A robot arm picks small flashlight pieces from a rack and needs to find each one upright in the same place. This part is the rack's top. Two racks per workstation make 120 a year.

- It stands on two round posts, 20 mm across, at 85 mm to either side of its middle. Each has an M6 thread in its upper end.
- It holds four pieces in a row along the line between the posts. Their feet are 23 mm across.
- The gripper comes down from above, with one finger in front of the row and one behind. The fingers are 14 mm wide, and nothing may stand above the surface beside the pieces.
- The arm may press a piece down with 30 N.
- Dry workshop air; wiped with a damp cloth.

The pieces only need a seat, so a flat plate does it: 6061, 210 x 70 x 10 mm, cut by laser, then drilled and counterbored.

Four flat-bottomed pockets, 24 mm across, give the 23 mm feet half a millimetre all round. They are 7 mm deep, which leaves a 3 mm floor. A through hole would need a second plate to stand the pieces on.

The pockets are 36 mm apart. That leaves 12 mm of metal between them, and 17.5 mm from a finger's side to the next foot. The outer pockets end 66 mm from the middle, clear of the screws at 85 mm. Those are M6 and countersunk, so their heads lie flush with the surface and out of the gripper's way.

CAD program (OpenSCAD, mm):

```openscad
/* Short rack top. */

$fn = 96;

M = 6;
CLEARANCE = 6.6;
SUNK_HEAD = 2.24;  // ISO 10642: head over thread diameter
RACK_TOP_T = 10;
size = [210, 70];
corner = 3;
posts = [-85, 85];
pocket_d = 24;
pocket_depth = 7;
pocket_x = [-54, -18, 18, 54];
eps = 0.1;

module blank() {
    linear_extrude(RACK_TOP_T)
        offset(r = corner)
            square([size.x - 2 * corner, size.y - 2 * corner], center = true);
}

// Countersunk hole, from the top face down through the plate
module sunk(m, d, t) {
    head = SUNK_HEAD * m;
    sink = (head - d) / 2;
    translate([0, 0, -eps])
        cylinder(d = d, h = t + 2 * eps);
    translate([0, 0, t - sink])
        cylinder(r1 = d / 2, r2 = head / 2 + eps, h = sink + eps);
}

// Seats in which the flashlight's pieces stand.
module pockets(d, places) {
    for (x = places)
        translate([x, 0, RACK_TOP_T - pocket_depth])
            cylinder(d = d, h = pocket_depth + eps);
}

difference() {
    blank();
    for (x = posts)
        translate([x, 0, 0])
            sunk(M, CLEARANCE, RACK_TOP_T);
    pockets(pocket_d, pocket_x);
}
```
